This is the backbone of a toy quadcopter that falls from 1 m. Datum: midway between rotors with all ducts level, on the floor under the hull; y aft, z up, mm. Screws: 1.4 x 4.

Below:
- Battery 34 x 19 x 10, front at y -14, underside z 9.5, entering from astern under a 12 x 3 foam pad squeezed to 1.3.
- Hull deck at z 20. Its two hooks reach x ±11.2 at y -3, z 15.2.

Above:
- Cover: rim z 21, screw bosses (±12.8, 2.2, 22.4).
- Circuit board: underside z 24.7, screws (±8.2, 0). Its two supply leads, 1.3 across, run aft and need a grip at (-8.5, 8.4) and (-6.4, 8.4).
- Fixed shaft, 3.2 diameter: y -12.7, z 24.7; screws (±2.5, -16.2).
- Hinge shaft, 3.2 diameter: y 12.7, z 24.7, with a 3.8 diameter collar out to x ±4.15, a 3 wide cam and stop lugs of 3.3 radius, faces 1.5 ahead of the axis when level. Behind it, a 1.5 x 5 roller, its axis 3.3 to 4.6 from the hinge's, and a 2.2 x 6 spring push with 4 to 7 N. Its cap: screws (±2.75, 19.8).

Yearly need: 100,000.

Nearly everything locates on this piece, so stiffness matters more than toughness. I choose ABS, injection moulded, as a 1 mm pan with ribs where loads run.

Two ribs join the front saddles to the rear ones, which hold the two shafts in line. The rear saddles merge with a housing for roller and spring, whose low front wall is the level stop. Posts 3 mm across carry the board and the fixed shaft's screws.

Under the pan, two 1.3 mm rails stand 19.5 mm apart. Ledges carry the battery, and the rails run on as fingers that catch 0.65 mm behind it on each side. A bead outside each rail goes under the hull's hook with 0.75 mm of overlap. Windows in the pan let the mould's upper half form the tops of ledges and beads, so no slides are needed there.

CAD program (FreeCAD, mm):

```python
"""Chassis."""

import math
import FreeCAD as App
import Part
from FreeCAD import Vector

SHAFT_Y, SHAFT_Z, SHAFT_D = 12.7, 24.7, 3.2  # cross shaft of each pair of ducts; the rear one is the hinge
DRAFT, RIB_DRAFT, SHUT_OFF = 1, 0.6, 3  # lean of moulded walls, of ribs, and of the edges of windows
LUG_SCREW = (2.5, -16.2)
SADDLE_X, SADDLE_T, SADDLE_L, HINGE_PLAY = 4.3, 1.3, 5.4, 0.25
COLLAR_D = 3.8
STOP_R = 3.3
STOP_FRONT = 1.5
CAM_W = 3
ROLLER_D, ROLLER_L, ROLLER_PLAY = 1.5, 5, 0.15
TRACK_W = 0.9  # the roller runs on two tracks, between the cam's pit and the lugs' rooms
ROLLER_REST = 3.3
ROLLER_CREST = 4.6
SPRING_OD = 2.2
SPRING_FITTED = 6
SPRING_Y = SHAFT_Y + ROLLER_REST + ROLLER_D / 2
SPRING_END, SPRING_BORE = SPRING_Y + SPRING_FITTED, SPRING_OD + 0.2
HOUSING_PLAN = [(SADDLE_X + SADDLE_T, SHAFT_Y - SADDLE_L / 2), (SADDLE_X + SADDLE_T, SHAFT_Y + 2.5), (4.6, 17.2), (4.1, 20.4), (3.3, 21.5), (2.1, 21.9), (2.1, SPRING_END + 0.95)]
RETAINER_SCREW = (2.75, 19.8)
CANOPY_Z = 21
CANOPY_TAIL = 25.6
SHOULDER_PLAN = [(5.1, -19.6), (12.4, -7.8), (20.3, -4.3), (20.3, 6.6), (12.5, 8.2), (5.3, 18.4)]
SHOULDER_CORNER = 1
CANOPY_SCREW, CANOPY_SEAT = (12.8, 2.2), 22.4
CHASSIS_WALL = 1
FLOOR_Z = CANOPY_Z - CHASSIS_WALL
CHASSIS_PLAN = [(3.3, -27.8), (5.5, -23.8), (6.4, -17.4), *SHOULDER_PLAN[1:5], (7, 15.8), (5.9, 21), (3.8, CANOPY_TAIL)]
SPINE_X, SPINE_H = SADDLE_X + SADDLE_T / 2, 2.3  # two ribs from the front saddles to the rear ones
TIE_PLAN = [(4.4, -14.4), (5.4, -15.2), (3.7, -17), (2.9, -15.6)]  # a web from each front saddle to its post
RAIL_Y, RAIL_T = 7.6, 1.3  # a wall along each flank of the cell, so far each way
LEDGE_YS, LEDGE_L, LEDGE_W, CELL_STOP_W = (-5, 5), 3.6, 3, 8  # ledges on these walls carry it
FINGER_H, FINGER_BARB, FINGER_LEAD = 4.5, 0.65, 1.8  # each wall runs on as a finger, which catches behind the cell; the pair holds 7 N
BARB_LAND, BARB_RETURN = 0.3, 52  # of all catches; the return face's angle to the pull
POST_D, PILOT_D, PILOT_Z, CLEAR_D = 3, 1.1, 21, 1.6
CUP_D = 3.1
LOCATORS = [(0, -25.4, 3, 1), (0, 23.9, 3, 1.05), (18.65, 1.2, 1, 5), (-18.65, 1.2, 1, 5)]  # x, y and size of the ribs that set the canopy
LOCATOR_H = 1
COMB_AT, COMB_TOOTH, COMB_GAP = (-7.45, 8.4), (1.1, 1.6, 3.2), 1  # three teeth pinch the two supply leads
COMB_PITCH = COMB_TOOTH[0] + COMB_GAP
CELL_L = 34
CELL_W = 19
CELL_H = 10
CELL_FRONT = -14
CELL_PLAY = 0.5  # the bay is 19.5 x 10.5
CELL_Z = FLOOR_Z - CELL_PLAY - CELL_H
RAIL_X = (CELL_W + CELL_PLAY) / 2
RAIL_OUT = RAIL_X + RAIL_T
PAD_SIZE, PAD_SQUEEZE = (12, 3, 2), 0.7  # foam pad over the cell
PAD_Z = CELL_Z + CELL_H - PAD_SQUEEZE
BOARD_SCREW = (8.2, 0)
CATCH_Y = -3
CATCH_Z = 15.2
CATCH_GRIP, CATCH_PLAY, BEAD_W, BEAD_LEAD = 0.75, 0.15, 4, 2  # the hull's hooks snap over the beads with 7 N and let go at 8 to 9


def tan(degrees):
    return math.tan(math.radians(degrees))


def both_sides(half):
    """A plan outline from its left half, bow first."""
    return [*half, *((-x, y) for x, y in reversed(half))]


def pair(at):
    return [(at[0], at[1]), (-at[0], at[1])]


def anticlockwise(points):
    turn = sum(a[0] * b[1] - a[1] * b[0] for a, b in zip(points, [*points[1:], points[0]]))
    return list(points) if turn > 0 else list(points)[::-1]


def rectangle(x, y, wide, long):
    return [(x - wide / 2, y - long / 2), (x + wide / 2, y - long / 2), (x + wide / 2, y + long / 2), (x - wide / 2, y + long / 2)]


def outline(points):
    """A flat face through the points."""
    return Part.Face(Part.makePolygon([*points, points[0]]))


def inset(points, distance):
    """The corners of an anticlockwise plan, with each side moved inwards."""
    moved = []
    for before, at, after in zip([points[-1], *points[:-1]], points, [*points[1:], points[0]]):
        a, b = math.dist(before, at), math.dist(at, after)
        ax, ay = (before[1] - at[1]) / a, (at[0] - before[0]) / a
        bx, by = (at[1] - after[1]) / b, (after[0] - at[0]) / b
        reach = distance / (1 + ax * bx + ay * by)
        moved.append((at[0] + reach * (ax + bx), at[1] + reach * (ay + by)))
    return moved


def flat_sided(start, start_z, end, end_z):
    """A solid between two plans with as many corners and parallel sides."""
    low = [Vector(x, y, start_z) for x, y in start]
    high = [Vector(x, y, end_z) for x, y in end]
    sides = [outline([a, b, d, c]) for a, b, c, d in zip(low, low[1:] + low[:1], high, high[1:] + high[:1])]
    return Part.Solid(Part.Shell([outline(low), outline(high), *sides]))


def drafted(points, z, height, draft):
    """A plan raised from z, or sunk if height is negative, with leaning sides."""
    plan = anticlockwise(points)
    return flat_sided(plan, z, inset(plan, abs(height) * tan(draft)), z + height)


def rounded(x, y, z, wide, long, corner, lean=0.0):
    """The wire of a rounded rectangle, smaller by lean on each side."""
    radius = corner - lean
    arcs = []
    for i, (sx, sy) in enumerate(((1, 1), (-1, 1), (-1, -1), (1, -1))):
        centre = Vector(x + sx * (wide / 2 - corner), y + sy * (long / 2 - corner), z)
        arcs.append(Part.makeCircle(radius, centre, Vector(0, 0, 1), 90 * i, 90 * i + 90))
    edges = []
    for arc, following in zip(arcs, arcs[1:] + arcs[:1]):
        edges += [arc, Part.makeLine(arc.Vertexes[-1].Point, following.Vertexes[0].Point)]
    return Part.Wire(edges)


def mirrored_pair(shape):
    return [shape, shape.mirror(Vector(0, 0, 0), Vector(1, 0, 0))]


POSTS = [*pair(LUG_SCREW), *pair(BOARD_SCREW), *pair(RETAINER_SCREW)]
BEAD_X = RAIL_OUT + CATCH_PLAY + CATCH_GRIP


def catch_z(x):
    """The face on which hook and bead meet."""
    return CATCH_Z - (x - RAIL_OUT - CATCH_PLAY) / tan(BARB_RETURN)


def window(x0, x1, y, long, bottom, top, leans):
    """The room for the mould's steel beside a catch or ledge, from its end at bottom; leans: its inner and outer face's."""
    plans = []
    for z in (bottom, top):
        inner, outer, half = x0 - abs(z - bottom) * tan(leans[0]), x1 + abs(z - bottom) * tan(leans[1]), long / 2 + abs(z - bottom) * tan(SHUT_OFF)
        plans.append(rectangle((inner + outer) / 2, y, outer - inner, 2 * half))
    return flat_sided(plans[0], bottom, plans[1], top)


def chassis_windows():
    """Over the left ledges, and over the left bead."""
    wall = RAIL_X + (FLOOR_Z - CELL_Z) * tan(RIB_DRAFT) + 0.01
    ledges = [window(RAIL_X - LEDGE_W, wall, y, LEDGE_L, CELL_Z, CANOPY_Z, (SHUT_OFF, RIB_DRAFT)) for y in LEDGE_YS]
    return ledges, window(RAIL_OUT - 0.08, BEAD_X + 0.2, CATCH_Y, BEAD_W, catch_z(BEAD_X) - BARB_LAND / 2, CANOPY_Z, (RIB_DRAFT, SHUT_OFF))


def cell_rail():
    """The left wall of the cell's bay, with its ledges and the finger behind the cell."""
    end, tip = CELL_FRONT + CELL_L, CELL_W / 2 - FINGER_BARB
    root, land = (end + (CELL_W / 2 - x) / tan(BARB_RETURN) for x in (RAIL_X, tip))
    last, foot = land + BARB_LAND + FINGER_LEAD, CELL_Z - CHASSIS_WALL
    plan = [(RAIL_X, -RAIL_Y), (RAIL_OUT, -RAIL_Y), (RAIL_OUT, last), (RAIL_X + 0.1, last), (tip, land + BARB_LAND), (tip, land), (RAIL_X, root)]
    rail = drafted(plan, FLOOR_Z, foot - FLOOR_Z, RIB_DRAFT)
    side = [(RAIL_Y - 0.5, foot), (RAIL_Y + 2, FLOOR_Z - FINGER_H), (last + 1, FLOOR_Z - FINGER_H), (last + 1, foot)]
    rail = rail.cut(outline([Vector(0, y, z) for y, z in side]).extrude(Vector(CELL_W, 0, 0)))
    ledges = [Part.makeBox(LEDGE_W + 0.5, LEDGE_L, CHASSIS_WALL, Vector(RAIL_X - LEDGE_W, y - LEDGE_L / 2, foot)) for y in LEDGE_YS]
    return rail.fuse(ledges).removeSplitter()


def hull_bead():
    root, low = RAIL_OUT - 0.3, catch_z(BEAD_X) - BARB_LAND
    half = BEAD_W / 2 - 0.05
    side = [(root, catch_z(root)), (BEAD_X, catch_z(BEAD_X)), (BEAD_X, low), (root, low - BEAD_LEAD - 0.5)]
    return outline([Vector(x, CATCH_Y - half, z) for x, z in side]).extrude(Vector(0, 2 * half, 0))


def hinge_rooms():
    """What cam, lugs, roller and spring need in the chassis."""
    pit, lane, front = CAM_W / 2 + 0.2, ROLLER_L / 2 + ROLLER_PLAY, SHAFT_Y - STOP_FRONT
    collar, lug, tooth, rear = (SHAFT_Y + radius + 0.3 for radius in (COLLAR_D / 2, STOP_R, ROLLER_CREST - ROLLER_D / 2, ROLLER_CREST + ROLLER_D / 2 - 0.15))
    beside = [(SADDLE_X, lug), (pit + TRACK_W, lug), (pit + TRACK_W, collar)]
    lane_h = (ROLLER_D + ROLLER_PLAY) / 2
    bore = SADDLE_X + SADDLE_T + 0.2
    return [
        drafted(both_sides([(SADDLE_X, front), *beside, (pit, collar), (pit, tooth)]), SHAFT_Z, CANOPY_Z - SHAFT_Z, RIB_DRAFT),
        Part.makeBox(2 * lane, rear - SHAFT_Y, lane_h, Vector(-lane, SHAFT_Y, SHAFT_Z - lane_h)),  # the roller's lane
        Part.makeCylinder(SPRING_BORE / 2, SPRING_END - SPRING_Y + 1, Vector(0, SPRING_END, SHAFT_Z), Vector(0, -1, 0)),
        Part.makeCylinder((SHAFT_D + HINGE_PLAY) / 2, 2 * bore, Vector(-bore, SHAFT_Y, SHAFT_Z), Vector(1, 0, 0)),
    ]


def housing_core():
    """Hollows the detent's housing from below."""
    y, height = (SPRING_Y + SPRING_END) / 2 + 0.5, SHAFT_Z - SPRING_BORE / 2 - CHASSIS_WALL - FLOOR_Z
    size = (SPRING_BORE, SPRING_FITTED - 1, 0.5)
    return Part.makeLoft([rounded(0, y, FLOOR_Z, *size), rounded(0, y, FLOOR_Z + height, *size, height * tan(DRAFT))], True, True)


def pad_pocket(grow=0.0):
    """The pad's seat in the deck; grown by a wall, the blister over it."""
    plan = rectangle(0, 0, *(size + 0.3 + 2 * grow for size in PAD_SIZE[:2]))
    return drafted(plan, FLOOR_Z, PAD_Z + PAD_SIZE[2] + grow - FLOOR_Z, DRAFT)


def comb_tooth(x, y):
    wide, long, height = COMB_TOOTH
    bevel = 0.25
    sections = [(0, 0), (height - bevel, (height - bevel) * tan(RIB_DRAFT)), (height, height * tan(RIB_DRAFT) + bevel)]
    return Part.makeLoft([rounded(x, y, CANOPY_Z + z, wide, long, 0.4, lean) for z, lean in sections], True, True)


ledge_windows, bead_window = chassis_windows()
deck = outline([Vector(x, y, FLOOR_Z) for x, y in both_sides(CHASSIS_PLAN)]).extrude(Vector(0, 0, CHASSIS_WALL))
deck = deck.makeFillet(SHOULDER_CORNER, [e for e in deck.Edges if e.BoundBox.ZLength > CHASSIS_WALL / 2])
spine = [drafted(rectangle(x, y, CHASSIS_WALL, 2 * SHAFT_Y - SADDLE_L + 1), CANOPY_Z, SPINE_H, RIB_DRAFT) for x, y in pair((SPINE_X, 0))]
part = deck.fuse([pad_pocket(CHASSIS_WALL), *spine]).removeSplitter()
part = part.cut(pad_pocket())

# the cell's bay
part = part.fuse(mirrored_pair(cell_rail())).removeSplitter()
part = part.cut([room for left in (*ledge_windows, bead_window) for room in mirrored_pair(left)])
part = part.fuse(mirrored_pair(hull_bead())).removeSplitter()

# the cell's front stop
front = [drafted(rectangle(0, CELL_FRONT - 0.55, CELL_STOP_W, 1.1), FLOOR_Z, -CELL_H / 2, DRAFT)]
# posts for the fixed shaft's screws and the board
for x, y in (*pair(LUG_SCREW), *pair(BOARD_SCREW)):
    front.append(Part.makeCone(POST_D / 2 + 0.05, POST_D / 2 - 0.05, SHAFT_Z - CANOPY_Z, Vector(x, y, CANOPY_Z)))
# front saddles
for x, y in pair((SPINE_X, -SHAFT_Y)):
    front.append(drafted(rectangle(x, y, SADDLE_T + 0.1, SADDLE_L), CANOPY_Z, SHAFT_Z - CANOPY_Z - 0.3, DRAFT))
for side in (1, -1):
    front.append(drafted([(side * x, y) for x, y in TIE_PLAN], CANOPY_Z, SPINE_H + 0.6, RIB_DRAFT))
part = part.fuse(front).removeSplitter()
part = part.cut(Part.makeCylinder(SHAFT_D / 2 + 0.02, 2 * SHAFT_Y, Vector(-SHAFT_Y, -SHAFT_Y, SHAFT_Z), Vector(1, 0, 0)))

# rear saddles and the detent's housing
part = part.fuse(drafted(both_sides(HOUSING_PLAN), CANOPY_Z, SHAFT_Z - CANOPY_Z, RIB_DRAFT)).removeSplitter()
part = part.cut(hinge_rooms())
# its low front wall is the level stop
part = part.cut(Part.makeBox(2 * SADDLE_X, SADDLE_L, STOP_FRONT, Vector(-SADDLE_X, SHAFT_Y - SADDLE_L, SHAFT_Z - STOP_FRONT)))
part = part.cut(housing_core())

# comb
ribs = [comb_tooth(COMB_AT[0] + i * COMB_PITCH, COMB_AT[1]) for i in (-1, 0, 1)]
for x, y, wide, long in LOCATORS:
    ribs.append(Part.makeBox(wide, long, LOCATOR_H, Vector(x - wide / 2, y - long / 2, CANOPY_Z)))
part = part.fuse(ribs).removeSplitter()

# cups that sink the canopy's screws
cups, holes = [], []
for x, y in pair(CANOPY_SCREW):
    at = Vector(x, y, FLOOR_Z)
    cups.append(Part.makeCone(CUP_D / 2 + CHASSIS_WALL, CUP_D / 2 + CHASSIS_WALL - 0.1, CANOPY_SEAT - FLOOR_Z, at))
    holes.append(Part.makeCone(CUP_D / 2, CUP_D / 2 - 0.05, CANOPY_SEAT - CHASSIS_WALL - FLOOR_Z, at))
    holes.append(Part.makeCylinder(CLEAR_D / 2, 4, at))
for x, y in POSTS:
    holes.append(Part.makeCylinder(PILOT_D / 2, 5, Vector(x, y, PILOT_Z)))
part = part.fuse(cups).removeSplitter()
part = part.cut(holes)

result = part.removeSplitter()
Part.show(result)
```
